Our mains motor has a brush guide on each of two opposite sides of its commutator, so we need 40,000 a year. Heights run from the spindle's axis, lengths rearward from the plastic bulkhead that carries the guide.

- Carbon: 9 mm along the spindle, 6 mm across, long edges chamfered 0.5 mm, outer end at height 27 when new. It wears by about 7 mm.
- Commutator: 25 mm across, ending at length 10.5.
- Fixing: two 2.2 mm screws at height 26.5, 6.5 mm either side of centre.
- Braid: 1.2 mm thick, leaving the carbon's rear face at height 24. Its receptacle fits a 2.8 x 0.5 mm tab.
- Spring: a 0.7 mm arm reaches over the carbon from one side. The guide must stop it at height 21. Its bent-down tip, which presses in a 1 mm deep groove across the carbon's end, is then at about 18.8.
- Room: 31 mm radius about the axis.

The guide carries 4.9 A from a soldered lead. Owners change the carbon with the guide in place.

The guide has to conduct, take solder and let the carbon slide, so I fold it from stamped brass strip, 0.5 mm thick.

The box measures 9.1 x 6.1 mm inside, which gives the carbon 0.05 mm of play a side. It starts at height 14, 1.5 mm clear of the commutator, and ends at 23.3. After 7 mm of wear the carbon's end is at height 20, so 6 mm is still guided.

The folded edges leave a 1.9 mm slit in the rear wall, and the braid follows the carbon down it. A 1.6 mm slot in one side wall lets the spring's arm down to height 21 and stops it there.

Front wall, strap and ears lie in one plane on the bulkhead, so the carbon draws straight out past them. The strap is 5 mm wide, to fit between the box's bends. One ear's end turns rearward as the 2.8 mm tab, on the side away from the spring.

The part in FreeCAD (millimetres):

```python
"""Brush guide.

x runs rearward along the spindle from the motor's front collar, so the bulkhead's face is at x = 141.5;
z is the height from the spindle's axis.
"""

import FreeCAD as App
import Part
from FreeCAD import Vector

BULKHEAD = 141.5
BRUSH_T = 6
BRUSH_W = 9
BRASS, BOX_R, EAR_R, STRAP_W, LIP, ARM_SLOT, ARM_STOP = 0.5, (14, 23.3), (24.3, 28.7), 5, 1.6, 1.6, 21
EAR_Y, EAR_Z, EAR_W, EAR_HOLE = 6.5, sum(EAR_R) / 2, 18, 2.4
TAB_W, TAB_H = 2.8, 7.5  # flat terminal 2.8 x 0.5 to DIN 46244
BOX_T, BOX_W = BRUSH_T + 0.1, BRUSH_W + 0.1
BRUSH_X = BULKHEAD + BRASS + BOX_W / 2
BOX_H = BOX_R[1] - BOX_R[0]


def rounded_box(width, thickness, radius):
    """Block around the brush, with its upright edges rounded."""
    box = Part.makeBox(width, thickness, BOX_H, Vector(BRUSH_X - width / 2, -thickness / 2, BOX_R[0]))
    return box.makeFillet(radius, [e for e in box.Edges if e.BoundBox.ZLength > BOX_H / 2])


guide = rounded_box(BOX_W + 2 * BRASS, BOX_T + 2 * BRASS, 2 * BRASS)
guide = guide.cut(rounded_box(BOX_W, BOX_T, BRASS))
gap = BOX_T - 2 * BRASS - 2 * LIP
guide = guide.cut(Part.makeBox(BOX_W, gap, BOX_H, Vector(BRUSH_X, -gap / 2, BOX_R[0])))

# the spring lands in this slot when the brush is worn out
guide = guide.cut(Part.makeBox(ARM_SLOT, BOX_T, BOX_W, Vector(BRUSH_X - ARM_SLOT / 2, 0, ARM_STOP)))

strap = Part.makeBox(BRASS, STRAP_W, EAR_Z - BOX_R[1], Vector(BULKHEAD, -STRAP_W / 2, BOX_R[1]))
ears = Part.makeBox(BRASS, EAR_W, EAR_R[1] - EAR_R[0], Vector(BULKHEAD, -EAR_W / 2, EAR_R[0]))
for y in (-EAR_Y, EAR_Y):
    ears = ears.cut(Part.makeCylinder(EAR_HOLE / 2, 3 * BRASS, Vector(BULKHEAD - BRASS, y, EAR_Z), Vector(1, 0, 0)))

# tab for the brush's lead
centre = Vector(BULKHEAD + 2 * BRASS, -EAR_W / 2, EAR_R[0])
up = Vector(0, 0, 1)
bend = Part.makeCylinder(2 * BRASS, TAB_W, centre, up, 90)
bend = bend.cut(Part.makeCylinder(BRASS, TAB_W, centre, up)).rotated(centre, up, 180)
tab = Part.makeBox(TAB_H, BRASS, TAB_W, centre + Vector(0, -2 * BRASS, 0))

result = guide.multiFuse([strap, ears, bend, tab]).removeSplitter()
Part.show(result)
```
